The rear bumper of a robotic mower is a bent 25 mm steel tube, held at each end by one bolt along the tube's own axis, so it could swing round those bolts. Design the piece that stops this, one for each end, 3,000 a year: it lies against the flat outer face of a 5 mm frame plate, which the tube's end meets squarely, and uses an M6 bolt 40 mm ahead of the tube's axis at the same height. When the mower backs into a post with 618 N at the bumper's lower run, 71 mm below the axis, two of these share the moment, outdoors and in the wet.

The moment is 618 × 0.071 = 44 Nm, or 22 Nm for each piece. On a 40 mm arm that puts 550 N on the M6 bolt.

A flat lever does this with no bend, so I laser-cut it from 4 mm S235, weld it to the tube and powder-coat the two together. The large eye is 37 mm across with a 25.3 mm hole. It slips over the tube and leaves a ring almost 6 mm wide for the weld. The small eye is 20 mm across with a 6.6 mm hole for the bolt.

Straight flanks join the eyes, so the piece is deepest where the moment is largest. Beside the tube it is about 32 mm deep, and the stress is 550 × 27 / (4 × 32² / 6) = 22 MPa. The bolt presses on its hole with 550 / (6 × 4) = 23 MPa.

CAD program (build123d, mm):

```python
"""Bumper tab."""

from math import asin, cos, sin
from build123d import *

LEFT, RIGHT = SIDES = (-1, 1)
CUT = Mode.SUBTRACT
TUBE_D = 25
TAB_T, TAB_L = 4, 40  # keeps the bumper from turning on its bolts


def outline(points, on=Plane.XY, r=0):
    """A closed polygon on a plane. Its corners are rounded by r, or by a point's third value."""
    if sum(p[0] * q[1] - p[1] * q[0] for p, q in zip(points, points[1:] + points[:1])) < 0:
        points = points[::-1]
    with BuildSketch() as sketch:
        with BuildLine():
            Polyline(*[p[:2] for p in points], close=True)
        make_face()
        for radius in {p[2] if len(p) > 2 else r for p in points} - {0}:
            corners = [Vector(p[:2]) for p in points if (p[2] if len(p) > 2 else r) == radius]
            fillet([v for v in sketch.vertices() if any((Vector(v) - c).length < 1e-6 for c in corners)], radius)
    return on * sketch.face()


def oblong(x0, x1, y0, y1):
    return [(x0, y0), (x1, y0), (x1, y1), (x0, y1)]


def turned(profile, r=0):
    """A profile of radius and height, revolved about z."""
    with BuildPart() as part:
        revolve(outline(profile, Plane.XZ, r), Axis.Z)
    return part.part


def rod(d, z0, z1, bore=0):
    return turned(oblong(bore / 2, d / 2, z0, z1))


def side_of(point, side):
    return (point[0], side * point[1], *point[2:])


def drill(places, d, depth=20, clear=1):
    """Holes into the active part, down the z of each place."""
    with Locations(*places):
        add(rod(d, -depth, clear), mode=CUT)


def lever(d0, d1, length):
    """Two eyes, so far apart along x, with straight flanks between them."""
    turn = asin((d0 - d1) / 2 / length)
    a, b = (d0 / 2 * sin(turn), d0 / 2 * cos(turn)), (length + d1 / 2 * sin(turn), d1 / 2 * cos(turn))
    with BuildSketch() as sketch:
        with BuildLine():
            ThreePointArc(a, (-d0 / 2, 0), side_of(a, LEFT))
            ThreePointArc(b, (length + d1 / 2, 0), side_of(b, LEFT))
            Line(a, b)
            Line(side_of(a, LEFT), side_of(b, LEFT))
        make_face()
    return sketch.face()


with BuildPart() as part:
    extrude(lever(37, 20, TAB_L), amount=TAB_T)
    drill([Pos(0, 0, TAB_T)], TUBE_D + 0.3)
    drill([Pos(TAB_L, 0, TAB_T)], 6.6)

result = part.part
```
